The last piece of a hollow robot wrist, to which users bolt their tools. Measured forward from the front face of the wrist's output bearing, z = 0:
- Tool side, fixed by the users' tools: face at z = 20, spigot 62 h6 and 5 mm high, 100 mm surround, 50 mm bore, eight M4 8 mm deep on a 56 mm circle, one 4 H7 hole 7 mm deep on it.
- Wrist side: a hollow shaft ending at z = -0.2, with a 56 mm recess 2.8 mm deep and six M4 threads on a 72 mm circle. The bearing's inner ring, 80 to 85 mm, must be clamped.
- A shaft seal for 85 mm runs at z = 2 to 7, in a cover that ends at z = 7.
- 12 kg tools: 19 N m of tilt, 30 N m of peak torque.
- Welding dust, frequent tool changes. 3,000 a year.

The eight M4 threads lie between a 50 mm bore and a 62 mm spigot, which leaves 1 mm of metal on each side. With frequent tool changes I want steel there, so the flange is turned from C45. Nickel, 5 µm thick, protects it from rust.

From the back, a 56 mm pilot 2 mm long centres it in the shaft. The shoulder behind it is 85 mm across and presses on the bearing ring alone, as the shaft ends 0.2 mm short. The same 85 mm diameter runs on for 8 mm as the seal's track. Then the 100 mm surround begins, 1 mm clear of the cover, and shields the seal.

Six M4 screws hold the flange from the front, their heads sunk in the surround outside the spigot, so tools sit flat. The friction acts where the shoulder meets the bearing ring, at a mean radius of 41 mm. At 6 kN each the screws carry 6 × 6,000 × 0.15 × 0.041 = 221 N m by friction, seven times the peak.

The model, in FreeCAD:

```python
"""Tool flange. Here z = 0 is the back end of the pilot, 2 mm behind the bearing's front face; +z points to the tool."""

import math
import FreeCAD as App
import Part
from FreeCAD import Vector


def polar(radius, angles):
    """Spots on a circle: at these angles, or so many evenly spaced."""
    angles = [360 * k / angles for k in range(angles)] if isinstance(angles, int) else angles
    return [(radius * math.cos(math.radians(a)), radius * math.sin(math.radians(a))) for a in angles]


PITCH = {3: 0.5, 4: 0.7, 5: 0.8, 6: 1, 8: 1.25, 10: 1, 12: 1.75, 16: 2, 20: 1.5, 30: 1.5, 36: 1.5}  # M10 and M20 to M36 are the fine threads of plugs and glands
CLEAR = {3: 3.4, 4: 4.5, 5: 5.5, 6: 6.6, 8: 9, 10: 11, 16: 18}
COUNTERBORE = {3: 6, 4: 7.5, 5: 9.5, 6: 11, 8: 14}
LEAD_IN = 0.5
SLIP = 0.04
PASSAGE = 50
TOOL_SCREWS, TOOL_DOWEL, FLANGE_SCREWS = polar(28, [22.5 + 45 * k for k in range(8)]), polar(28, [90]), polar(36, 6)


def spun(corners):
    """Revolves corners (r, z) about the z axis."""
    points = [Vector(r, 0, z) for r, z in corners]
    face = Part.Face(Part.makePolygon(points + points[:1]))
    return face.revolve(Vector(0, 0, 0), Vector(0, 0, 1), 360)


def tap_drill(d):
    return round(d - PITCH[d], 1)


def hole_section(d, depth, kind):
    """Half the section of a hole, downward from its mouth. A tapped hole is drilled 2.5 pitches deeper than its thread."""
    r = d / 2
    if kind == "tap":
        core, drilled = tap_drill(d) / 2, depth + 2.5 * PITCH[d]
        return [(0, 0), (r, 0), (r, -depth), (core, -depth), (core, -drilled), (0, -drilled - core * math.tan(math.radians(20)))]
    return [(0, 0), (r, 0), (r, -depth), (0, -depth - r * math.tan(math.radians(20)) * (kind != "counterbore"))]


def drilled(shape, spots, d, top, depth, kind="drill"):
    """Cuts a pattern of holes, downward from the level top."""
    tool = spun(hole_section(d, depth, kind))
    return shape.cut([tool.translated(Vector(x, y, top)) for x, y in spots])


pilot = (56 - SLIP) / 2
bore = PASSAGE / 2

# The turned piece, its outer corners chamfered
part = spun([
    (bore + LEAD_IN, 0),
    (pilot - LEAD_IN, 0), (pilot, LEAD_IN), (pilot, 2),
    (85 / 2 - LEAD_IN, 2), (85 / 2, 2 + LEAD_IN), (85 / 2, 10),
    (100 / 2 - LEAD_IN, 10), (100 / 2, 10 + LEAD_IN), (100 / 2, 17 - LEAD_IN), (100 / 2 - LEAD_IN, 17),
    (62 / 2, 17), (62 / 2, 22 - LEAD_IN), (62 / 2 - LEAD_IN, 22),
    (bore + LEAD_IN, 22), (bore, 22 - LEAD_IN), (bore, LEAD_IN),
])

part = drilled(part, TOOL_SCREWS, 4, 22, 8, "tap")  # tool screws
part = drilled(part, TOOL_DOWEL, 4, 22, 7, "ream")  # tool dowel
part = drilled(part, FLANGE_SCREWS, COUNTERBORE[4], 17, 6, "counterbore")  # screw heads
part = drilled(part, FLANGE_SCREWS, CLEAR[4], 11, 9.5)  # screws

result = part
Part.show(result)
```
